A splash trap for a rotary evaporator needs a see-through chamber where foam collapses and thrown solvent collects, under full vacuum and at up to 200 °C; 2,000 are wanted a year. Measured down from its top seam, it joins a glass tube of 32 mm outside and 28.4 mm bore at 0. Below, it meets the rim of a closed glass floor that is 1.8 mm thick and rises outwards at 26° to the level: 25.6 mm across at 57.7 mm on the inner face, 27.2 mm across at 59.4 mm on the outer. A 19 mm riser with a domed end stands on the axis up to 13 mm below the seam, and at least 85 mL must stay free around it. The chamber may be 70 mm across, and tooling money is short.

Vacuum presses on the whole outside, so I use a sphere, which carries it without flat faces that bend. The floor's rim settles the size: a sphere that continues its 26° slope smoothly has a radius of 13.6/sin 26° = 31 mm. At 62 mm outside it leaves about 94 mL free round the riser and stays inside the 70 mm room.

The wall is 1.8 mm, like the glass at both seams, so that both edges soften together in the flame. Stress under vacuum is 0.1 × 30.1/(2 × 1.8) = 0.84 MPa.

Borosilicate glass 3.3 is clear and stands the solvent and heat. The bulb is gathered from 32 mm heavy-wall tube and blown on a lathe against a carbon former, which avoids a costly mould. The neck keeps the tube's diameter. It joins the sphere with a 3 mm radius outside and runs straight for 3.3 mm up to the seam. The lower pole is opened to take the floor.

CAD program (CadQuery, mm):

```python
"""Bulb. The origin is the centre of the sphere, 31.5 mm below the top seam; Z points up."""

from math import asin, cos, degrees, radians, sin
import cadquery as cq

WALL = 1.8  # the same on both sides of every seam
BULB_D = 62
NECK_D, NECK_BLEND = 32, 3
NECK_SEAM = 31.5  # from the centre of the sphere up to the top seam
SEAL_ANGLE = 26  # from the lower pole to the ring seal


def polar(radius, angle, centre=(0, 0)):
    """The point of a circle at an angle from its lower pole."""
    return centre[0] + radius * sin(radians(angle)), centre[1] - radius * cos(radians(angle))


def bulb_profile(depth=0):
    """Sphere, blend and neck, at a depth under the outside."""
    reach = BULB_D / 2 + NECK_BLEND
    shoulder = 180 - degrees(asin((NECK_D / 2 + NECK_BLEND) / reach))
    centre = polar(reach, shoulder)
    return [
        polar(BULB_D / 2 - depth, SEAL_ANGLE),
        polar(BULB_D / 2 - depth, (SEAL_ANGLE + shoulder) / 2),
        polar(BULB_D / 2 - depth, shoulder),
        polar(NECK_BLEND + depth, (shoulder - 180 - 90) / 2, centre),
        polar(NECK_BLEND + depth, -90, centre),
        (NECK_D / 2 - depth, NECK_SEAM),
    ]


outside = bulb_profile()
bore = bulb_profile(WALL)

result = (
    cq.Workplane("XZ")
    .moveTo(*outside[0])
    .threePointArc(outside[1], outside[2])
    .threePointArc(outside[3], outside[4])
    .lineTo(*outside[5])
    .lineTo(*bore[5])
    .lineTo(*bore[4])
    .threePointArc(bore[3], bore[2])
    .threePointArc(bore[1], bore[0])
    .close()
    .revolve(360, (0, 0, 0), (0, 1, 0))
)
```
